Four of these close the circuits in each contactor, 1.2 million a year. The part carries 25 A between two contact tips, which are bought, 4 mm across, and welded on its underside 9.7 mm either side of its centre.

It sits in a window of a plastic carrier, 6.2 mm wide, 11 mm long and 5.9 mm high. The height is shared with a spring that needs 4.7 mm. From each side of the window a rib, 1 mm wide, stands in by 0.6 mm at mid-length and should keep the part from sliding out. The part moves 1.5 mm along these ribs and has to tilt a little, so that both tips land.

The spring presses on its centre with 3.1 N when closed. It is 4.6 mm outside and 3.8 mm inside, and must not wander. In line with the tips, the nearest wall stands 15.6 mm from the centre. By the outer corners of the two outer bridges, snap arms of the cover stand nearer, from 13.2 mm lengthways and 2.65 mm sideways of the centre.

Carrying 25 A in a small section calls for copper. The bridge is stamped in a progressive die, 24.4 x 5.8 x 1.2 mm, and silver plated after the tips are welded.

Notches 0.6 mm deep and 1.8 mm wide fit loosely round the ribs. They hold the bridge lengthways and still let it tilt. Between them 4.6 x 1.2 = 5.5 mm2 remains, which gives 4.5 A/mm2.

That is also where it bends most. Each tip takes half the spring's force, so the stress is 1.55 x 9.7 / 1.1 = 14 MPa, far below yield.

A peg 2.6 mm across and 0.5 mm high, half-sheared from the same metal, stands inside the spring and keeps it central. The ends have 2 mm corners. They reach 0.5 mm past the tips and stay 3.4 mm clear of the wall. The rounded corners of the outer bridges stay 1.5 mm clear of the cover's arms.

The model, in FreeCAD:

```python
"""Bridge."""

import FreeCAD as App
import Part
from FreeCAD import Vector

PLAY = 0.2
BRIDGE_W = 5.8
BRIDGE_L = 24.4
BRIDGE_T = 1.2
PEG_D = 2.6
PEG_H = 0.5
RIB = (0.6, 1, 2.8)


def rounded_plate(width, length, radius, x=0):
    plate = Part.makeBox(
        width, length, BRIDGE_T, Vector(x - width / 2, -length / 2, 0)
    )
    upright = [e for e in plate.Edges if abs(e.tangentAt(e.FirstParameter).z) > 0.9]
    return plate.makeFillet(radius, upright)


notches = [
    rounded_plate(2 * RIB[0], RIB[1] + 4 * PLAY, 0.5, x)
    for x in (-BRIDGE_W / 2, BRIDGE_W / 2)
]

peg = Part.makeCylinder(PEG_D / 2, PEG_H, Vector(0, 0, BRIDGE_T))
socket = Part.makeCylinder(PEG_D / 2, PEG_H)

bridge = rounded_plate(BRIDGE_W, BRIDGE_L, 2)
for notch in notches:
    bridge = bridge.cut(notch)
bridge = bridge.fuse(peg).cut(socket).removeSplitter()

result = bridge
Part.show(result)
```
